One rail and the gear rack of a robot's lift need a true bed on a welded column, whose face is neither flat nor thick enough. 40 a year.

Measure sideways from the column's middle line, upward from the floor and outward from the column's axis. The column's face is at 140 mm, its wall is 8 mm. Rail and rack both seat at 150 mm.

- Rail: 34 mm wide, centre at 95 mm, from 309 to 2,577 mm; 29 M8 screws at 80 mm pitch.
- Rack: back at 57.5 mm, teeth toward the middle line, from 416 to 2,414 mm; 16 M8 screws at 125 mm pitch, 47.5 mm from the middle line.

All these screws are M8 x 25 and reach 8 mm into the seats.

The pinion drives the rack with up to 8.4 kN and presses it away from the middle line. Blocks pull on the rail with 6 kN each. The column ends at 2,580 mm.

Rail and rack must stay parallel over two metres, so one bar carries both, and both seats are milled in one clamping after the bar is welded to the column.

It is S235 flat bar, 2,270 mm long, 90 mm wide and 15 mm thick. The seats are cut down to 10 mm, which puts them at the 150 mm plane. What stays standing forms two shoulders, 5 mm high. The outer one, 8 mm wide, locates the rail's side. The one between the seats, 12.5 mm wide, backs the rack: at 8.4 kN the teeth push it sideways with 8.4 x tan 20 = 3.1 kN, and the shoulder takes this instead of the screws.

All 45 M8 threads run through the 10 mm seats, and the screws use 8 mm of them, one diameter. Tightened to 17 kN, a screw loads about 0.8 x pi x 8 x 8 = 161 mm2 of thread with 106 N/mm2 in shear, and S235 yields at 0.58 x 235 = 136 N/mm2. They are made after welding too, at the same setting as the shoulders. The column's wall closes the bar's back by then, so the 6.8 mm drill and the tap go on through the wall; otherwise the tap's lead would stop short and the screws would jam before they clamp.

The model, in CadQuery:

```python
"""Rack pad, lying on its back.

x runs down the column from the bar's middle, which is 1,440 mm above the floor;
y runs toward the column's middle line from the bar's outer edge, 120 mm away from that line;
z runs outward from the column's face.
"""

import math
import cadquery as cq

PAD_FROM, PAD_L, PAD_T, PAD_SEAT = 305, 2270, 15, 10
PAD_OUT, RAIL_PAD_W, RACK_PAD_W = 120, 50, 90
RAIL_X = 95
RAIL_FROM = 309
RAIL_L = 2268
RAIL_PITCH = 80
RAIL_W = 34
RACK_MODULE = 3
RACK_SIDE = 29
RACK_PITCH = 125
RACK_HOLES = 16
LIFT_PINION_TEETH = 21
CARRIAGE_Z = 1940
LIFT_DROP = 115
LIFT_AXIS = CARRIAGE_Z - LIFT_DROP
RACK_STEP = math.pi * RACK_MODULE
RACK_X = -RACK_MODULE * LIFT_PINION_TEETH / 2  # pitch line
RACK_BACK = RACK_SIDE - RACK_MODULE
RACK_SCREW = RACK_BACK - 10  # from the pitch line
RACK_Z = LIFT_AXIS - 43.5 * RACK_STEP  # middle of the rack, with a gap facing the pinion
TAP_SIZE = 8


def row(pitch, count, middle=0):
    return [middle + pitch * (k - (count - 1) / 2) for k in range(count)]


PAD_MID, RAIL_MID = PAD_FROM + PAD_L / 2, RAIL_FROM + RAIL_L / 2
RAIL_STATIONS = row(RAIL_PITCH, math.ceil(RAIL_L / RAIL_PITCH), PAD_MID - RAIL_MID)
RACK_STATIONS = row(RACK_PITCH, RACK_HOLES, PAD_MID - RACK_Z)
PAD_SHOULDER = PAD_OUT - RAIL_X - RAIL_W / 2
RACK_SHOULDER = PAD_OUT + RACK_X - RACK_BACK
RACK_PAD_RAIL_TAPS = [(x, PAD_OUT - RAIL_X) for x in RAIL_STATIONS]
RACK_PAD_TAPS = [(x, PAD_OUT + RACK_X - RACK_SCREW) for x in RACK_STATIONS]
RACK_PAD_SEATS = [(PAD_SHOULDER, RAIL_PAD_W), (RACK_SHOULDER, RACK_PAD_W)]


def pad(width, spans):
    """A bar along x with seats milled down beside its shoulders."""
    body = cq.Workplane("XY").box(PAD_L, width, PAD_T, centered=(True, False, False))
    for near, far in spans:
        seat = cq.Workplane("XY", origin=(0, near, PAD_SEAT)).box(
            PAD_L, far - near, PAD_T, centered=(True, False, False)
        )
        body = body.cut(seat)
    return body


bar = pad(RACK_PAD_W, RACK_PAD_SEATS)

result = (
    bar.copyWorkplane(cq.Workplane("XY", origin=(0, 0, PAD_SEAT)))
    .pushPoints(RACK_PAD_RAIL_TAPS + RACK_PAD_TAPS)
    .hole(TAP_SIZE, PAD_SEAT)
)
```
